Link between a tensioning rod and the idler hub that it lifts.

The hub is a cylinder, 64 mm in diameter, that slides up and down between two plates 26 mm apart. An M12 rod comes from below at a slant, in the middle plane, square to the hub's axis. Its end bears on the hub and pushes with up to 1.4 kN. The link has to keep the rod aimed at the hub's centre, stay on the hub, and let the rod be screwed in until it is tight.

The angle between rod and fork changes as the track is tensioned, so the link must be able to turn on the hub before it is tightened. Track lugs pass 66 mm from the hub's centre on the upper side. It gets wet and dirty. 120 are needed a year.

Since the rod's end pushes on the hub itself, the link only has to hold the two in line. A flat eye with a threaded tang does that, laser-cut from 20 mm 6061 plate, with the eye bored to size and one hole drilled and tapped through the tang.

Plate of 20 mm leaves 3 mm to each side plate and 4 mm beside the M12 thread. The eye's bore is 64.4 mm, loose enough to turn on the hub until the rod is tightened. A laser's cut through plate this thick tapers and can be half a millimetre off, more than that play, so the bore is cut 2 mm small and then machined to 64.4 mm. Screwing the rod in then pulls the eye's far side against the hub and locks it.

The ring is 92 mm across, 13.8 mm thick in section, and stays 20 mm inside the path of the track's lugs.

The tang is 26 mm wide and ends 58 mm from the centre. That gives nearly 26 mm of thread, over twice the rod's diameter, to keep the rod aimed. Its corners are rounded 4 mm.

CAD program (OpenSCAD, mm):

```openscad
// Rod eye.

$fn = 192;

IDLER_HUB_D = 64;
EYE = 20;
EYE_D = 92;
EYE_TANG = [58, 26];
FILLET = 4;
PIN_D = 12;
eps = 0.01;

module eye_outline() {
    difference() {
        // round the tang's corners and blend it into the ring
        offset(r = FILLET) offset(delta = -FILLET)
            offset(r = -FILLET) offset(delta = FILLET)
                union() {
                    circle(d = EYE_D);
                    translate([0, -EYE_TANG[1] / 2])
                        square(EYE_TANG);
                }
        circle(d = IDLER_HUB_D + 0.4);
    }
}

difference() {
    linear_extrude(EYE)
        eye_outline();
    translate([0, 0, EYE / 2])
        rotate([0, 90, 0])
            cylinder(d = PIN_D, h = EYE_TANG[0] + eps);
}
```
